In a two-stage planetary joint, this pinion takes the first stage's torque into the second. Heights run forward from the rear of the splined hole that drives it.

- First carrier: a hole with 12 involute spline teeth, module 0.6, 6.3 mm inside and 7.6 mm outside, from 0 to 5. The joint there must have no play.
- Planets: three, 24 teeth, module 0.6, 20°, shift -0.3, 15 mm over tips, 10.8 mm off the axis, faces from 5.45 to 12.45. The ratio needs 12 teeth here.
- Ball bearing, 5 mm bore, from 15.3 to 19.3: the pinion and the first carrier hang in it.
- Torque 3.6 N m at peak, reversing, at up to 360 rpm.
- 2,000 a year, in grease.

Twelve teeth at 20° are undercut unless they are shifted by at least (17 - 12) / 17 = 0.29 module, so I use +0.3. The tip diameter becomes 8.76 mm.

The spline in the carrier has the same tooth form. I turn the rear 5 mm of the blank down to 7.62 mm and hob gear and spline in one pass, so they are in line. The tips are a 0.02 mm press fit; the flanks, 0.015 mm thin, only bear if it slips. At the 6.06 mm root, torsion is 16 x 3,600 / (π x 6.06³) = 82 MPa.

The gear runs from 5 to 13.2 mm and overlaps the planets at both ends. A 6 mm neck, just under the roots, leads to the 5.005 mm journal, which is a light press in the bearing. The steel is 16MnCr5, case-hardened and ground, as the flanks see about 1,500 MPa. A centre hole in the front end supports it during this work.

CAD program (build123d, mm):

```python
"""Second sun gear."""

import math
from build123d import *

COVER_H, BASE_T, MOTOR_H, GEAR_H, FLANGE_PROUD = 10, 1.5, 27, 17, 1
LEAD_IN = 0.3
TIGHT = 0.02
FLANGE_T = 5
MODULE, PRESSURE_ANGLE, SHIFT, BACKLASH = 0.6, 20, 0.3, 0.015  # the backlash comes off each gear of a mesh
SUN_TEETH = 12
SUN_D = MODULE * (SUN_TEETH + 2 + 2 * SHIFT)
SECOND_RING_W = 8.2
SPLINE_D = 7.6
SPLINE_L = 5
COLLAR_T = 0.6
PILOT_L = 2
MAIN_W = 4
SMALL_BORE = 5
SMALL_W = 4
SPACER_T = 0.5
SUN_JOURNAL_D = SMALL_BORE + 0.005  # k5: the first carrier hangs in the pilot bearing
NECK_D = 6
Z_BASE = COVER_H
Z_MOTOR = Z_BASE + BASE_T
Z_GEAR = Z_MOTOR + MOTOR_H
Z_FRONT = Z_GEAR + GEAR_H
Z_TOP = Z_FRONT + FLANGE_PROUD
Z_FLANGE = Z_TOP - FLANGE_T
Z_FRONT_BEARING = Z_FLANGE - MAIN_W
Z_SPACER = Z_FRONT_BEARING - SPACER_T
Z_REAR_BEARING = Z_SPACER - SECOND_RING_W - MAIN_W
Z_BACK = Z_REAR_BEARING - COLLAR_T
Z_FIRST_CARRIER = Z_BACK
SUN_END, SUN_NECK = SPLINE_L + SECOND_RING_W, Z_FLANGE - PILOT_L - Z_FIRST_CARRIER
SUN_L = SUN_NECK + SMALL_W
CENTRE_D = 2  # centre hole in the end of the second sun
SECOND_SUN_OUT = [
    (SPLINE_D + TIGHT, 0, LEAD_IN), (SPLINE_D + TIGHT, SPLINE_L), (SUN_D, SPLINE_L), (SUN_D, SUN_END, LEAD_IN),
    (NECK_D, SUN_END), (NECK_D, SUN_NECK), (SUN_JOURNAL_D, SUN_NECK), (SUN_JOURNAL_D, SUN_L, LEAD_IN)]
SECOND_SUN_IN = [(0, 0), (0, SUN_L - CENTRE_D / 2 / math.tan(math.radians(30))), (CENTRE_D, SUN_L)]


def polar(radius, angle):
    return radius * math.cos(math.radians(angle)), radius * math.sin(math.radians(angle))


def spaced(count, first=0):
    return [first + 360 * k / count for k in range(count)]


def half_section(outside, inside):
    """The sketch that a turned piece is revolved from."""
    corners = outside + inside[::-1]
    with BuildSketch(Plane.XZ) as section:
        Polygon(*[(d / 2, z) for d, z, *_ in corners], align=None)
        for d, z, *edge in corners:
            if edge:
                chamfer(section.vertices().sort_by_distance((d / 2, z, 0))[0], edge[0])
    return section.sketch


def flank(teeth, shift, thinner, root_d, tip_d, steps=5):
    """An involute flank from root to tip, as radius and angle from the tooth's middle."""
    alpha = math.radians(PRESSURE_ANGLE)
    base = MODULE * teeth / 2 * math.cos(alpha)
    half = (math.pi / 2 + 2 * shift * math.tan(alpha) - thinner / MODULE) / teeth + math.tan(alpha) - alpha
    first, last = (math.sqrt(max(d / 2 / base, 1) ** 2 - 1) for d in (root_d, tip_d))
    rolls = [first + (last - first) * k / steps for k in range(steps + 1)]
    return [(base * math.hypot(1, t), math.degrees(half - t + math.atan(t))) for t in rolls]


def toothed(teeth, shift, thinner, root_d, tip_d, z=0, tip_r=0):
    """A spur gear's outline with a tooth on +x; as a hole it gives inner teeth with a gap on +x, whose roots tip_r rounds."""
    side = flank(teeth, shift, thinner, root_d, tip_d)
    foot, pitch = side[0][1], 360 / teeth
    rising, falling = [polar(r, -t) for r, t in side], [polar(r, t) for r, t in side]
    with BuildLine() as tooth:
        if tip_r:
            lean = math.radians(PRESSURE_ANGLE + side[-1][1])
            land = side[-1][1] - math.degrees(tip_r * (1 - math.sin(lean)) / math.cos(lean) / (tip_d / 2))
            side = flank(teeth, shift, thinner, root_d, tip_d - 2 * tip_r * (1 - math.sin(lean)))
            for way in (-1, 1):
                face = Spline(*[polar(r, way * t) for r, t in side])
                TangentArc(face @ 1, polar(tip_d / 2, way * land), tangent=face % 1)
            ThreePointArc(*[polar(tip_d / 2, t) for t in (-land, 0, land)])
        else:
            Spline(*rising)
            ThreePointArc(rising[-1], (tip_d / 2, 0), falling[-1])
            Spline(*falling)
        if side[0][0] > root_d / 2 + 0.01:  # radial below the base circle
            Line(polar(root_d / 2, -foot), rising[0])
            Line(falling[0], polar(root_d / 2, foot))
        ThreePointArc(*[polar(root_d / 2, t) for t in (foot, pitch / 2, pitch - foot)])
    with BuildSketch(Plane.XY.offset(z)) as outline:
        make_face([Rot(0, 0, a) * edge for a in spaced(teeth) for edge in tooth.edges()])
    return outline.sketch


def tooth_gaps(teeth, shift, z=0):
    """What the hob takes from a blank."""
    tip_d = MODULE * (teeth + 2 + 2 * shift)
    gear = toothed(teeth, shift, BACKLASH, tip_d - 4.5 * MODULE, tip_d + 0.1)
    with BuildSketch(Plane.XY.offset(z)) as gaps:
        Circle(tip_d)
        add(gear, mode=Mode.SUBTRACT)
    return gaps.sketch


with BuildPart() as sun:
    revolve(half_section(SECOND_SUN_OUT, SECOND_SUN_IN), Axis.Z)
    extrude(tooth_gaps(SUN_TEETH, SHIFT), SUN_END, mode=Mode.SUBTRACT)

result = sun.part
```
